This is the roof of a 700 x 571 mm cabinet, welded to the flanges of both side walls and of an inner wall, whose left face stands at x = 338. Coordinates run right and back from the front left corner.

A processing chamber, 30 kg filled, is lowered through it at (182, 205). Its body is 237 mm across; motor, sensors and hinge bolts stick out behind, up to 181 from the axis and 68 either side. It stands on five 16 mm feet with M5 threads, at (±137, 55), (±137, -75) and (0, -138) from its axis. Keys must reach two bolts from below, at (156, 49) and (208, 49), seated 19 mm above the roof. These lean 9 degrees, heads to the rear, so that the keys cross the roof at y = 52.

Also passing: a 25 mm hose at (290, 315), and leads in 12 mm grommets at (77, 107) and (536, 394). Cover screws, 4.2 mm, come up at (400, 45), (660, 45), (40, 530), (315, 530), (400, 530) and (660, 530). A computer hangs by M4 screws at (442 and 618, 471 and 551). Panel pins, 4 mm, hang at (50, 11) and (300, 11); an M5 door pivot at (693, 7). 400 a year.

Everything here is position, so I keep the roof a flat 2 mm DC01 sheet and let the laser place nearly all the holes in one go. The walls' flanges do the stiffening.

The chamber's opening is a 246 mm circle, 4.5 mm clear all round the body. A 150 x 140 mm window with 10 mm corners runs into it at the back, for the motor and sensors, and lets a key reach the hinge bolts. One big rectangle would come within 14 mm of the side feet's centres, which now stand at least 24 mm from the edge. The front foot's centre stands 15 mm from the circle, so the whole 16 mm foot bears on steel.

Feet get 6 mm holes and cover screws 5 mm, for some play. The two keys get 14 mm and the hose 38 mm. The key holes stand at (156, 52) and (208, 52), 3 mm behind the bolts' seats, because the keys' line runs to the rear on its way down. With holes in front of the seats, at y = 43, the keys would meet the roof 2 mm beyond the holes' edges. The computer's four holes take self-clinching nuts, as nobody can hold a nut up there. The door pivot is drilled to 5.1 mm, because it sets the door's line.

The part in FreeCAD (millimetres):

```python
"""Top plate. Here x runs from the middle of the front edge, 350 less than from the left corner, and z runs up from the floor."""

import math

import FreeCAD as App
import Part
from FreeCAD import Vector

CLEAR = {3: 3.4, 4: 4.5, 5: 5.5}  # ISO 273 medium clearance holes
CLINCH_HOLE = 5.4


def bore(shape, places, d):
    """Round holes through the plate at the given x and y."""
    return shape.cut([Part.makeCylinder(d / 2, HEAVY + 2, Vector(x, y, ROOF_Z - 1)) for x, y in places])


def chamber_opening(d, width, back, radius):
    """A round opening that runs on to the rear as a window with rounded corners."""
    r, w = d / 2, width / 2
    meet = math.sqrt(r**2 - w**2)
    mid = radius * (1 - math.sqrt(0.5))

    def at(x, y):
        return Vector(CHAMBER_X + x, CHAMBER_Y + y, ROOF_Z - 1)

    outline = [
        Part.Arc(at(-w, meet), at(0, -r), at(w, meet)),
        Part.LineSegment(at(w, meet), at(w, back - radius)),
        Part.Arc(at(w, back - radius), at(w - mid, back - mid), at(w - radius, back)),
        Part.LineSegment(at(w - radius, back), at(radius - w, back)),
        Part.Arc(at(radius - w, back), at(mid - w, back - mid), at(-w, back - radius)),
        Part.LineSegment(at(-w, back - radius), at(-w, meet)),
    ]
    face = Part.Face(Part.Wire([c.toShape() for c in outline]))
    return face.extrude(Vector(0, 0, HEAVY + 2))


HEAVY = 2.0
HALF = 350
BACK_Y = 571
TOP_Z = 1075
ROOF_Z = TOP_Z - HEAVY
PIVOT_IN = 7
PIVOT_X = HALF - PIVOT_IN
ROOF_PIVOT = (PIVOT_X, PIVOT_IN)
PIVOT_PASS = 5.1
PANEL_X = (-300, -50)
PANEL_SCREW_Y = 11
PANEL_PINS = [(x, PANEL_SCREW_Y) for x in PANEL_X]
FUME_D = 25
CHAMBER_X, CHAMBER_Y = -168, 205
WALL = 7
TILT = math.radians(9)  # of the chamber's sloping top, above this plate
POSTS = [(-137, 55), (137, 55), (-137, -75), (137, -75), (0, -138)]
FUME_AT = (108, 110)
REED_AT = (-105, -100)
KEEPER_V = (-165, -153)
KEEPER_Y = CHAMBER_Y + sum(KEEPER_V) / 2 * math.cos(TILT) + WALL * math.sin(TILT)
KEEPER_BOLTS = [(CHAMBER_X + x, KEEPER_Y) for x in (-26, 26)]
CONSOLE_X = (28, 344)
CONSOLE_Y = (298, 565)
CONSOLE_SLOPE = math.radians(13)
RECESS, RECESS_V = (256, 130, 3), 98
KEYPAD_Y = CONSOLE_Y[0] + RECESS_V * math.cos(CONSOLE_SLOPE) + RECESS[2] * math.sin(CONSOLE_SLOPE)
KEYPAD_LEAD, LEAD_HOLE = (sum(CONSOLE_X) / 2, round(KEYPAD_Y)), 12
LEAD_SEATS = [(CHAMBER_X + REED_AT[0], CHAMBER_Y + REED_AT[1] + 2), KEYPAD_LEAD]
SHORT_POSTS = [(x, y) for x in (50, 310) for y in (45, 530)]
TALL_POSTS = [(x, 530) for x in (-310, -35)]
COVER_SCREWS = SHORT_POSTS + TALL_POSTS
COMPUTER_AT = (180, 511)
COMPUTER_FEET = [(COMPUTER_AT[0] + x, COMPUTER_AT[1] + y) for x in (-88, 88) for y in (-40, 40)]

plate = Part.makeBox(2 * HALF, BACK_Y, HEAVY, Vector(-HALF, 0, ROOF_Z))
plate = plate.makeFillet(2, [e for e in plate.Edges if e.BoundBox.ZLength > HEAVY / 2])
# passes the chamber's body, bosses and motor, and lets a key reach the hinge bar's bolts
plate = plate.cut(chamber_opening(246, 150, 135 + 140 / 2, 10))
plate = bore(plate, [(x, y + 3) for x, y in KEEPER_BOLTS], 14)  # for the keys to the two front bolts, whose line runs 3 to the rear on its way down to this plate
plate = bore(plate, [(CHAMBER_X + FUME_AT[0], CHAMBER_Y + FUME_AT[1])], FUME_D + 13)
plate = bore(plate, LEAD_SEATS, LEAD_HOLE)
plate = bore(plate, [(CHAMBER_X + x, CHAMBER_Y + y) for x, y in POSTS], CLEAR[5] + 0.5)
plate = bore(plate, COVER_SCREWS, CLEAR[4] + 0.5)
plate = bore(plate, PANEL_PINS, 4)
plate = bore(plate, COMPUTER_FEET, CLINCH_HOLE)
plate = bore(plate, [ROOF_PIVOT], PIVOT_PASS)

result = plate
Part.show(result)
```
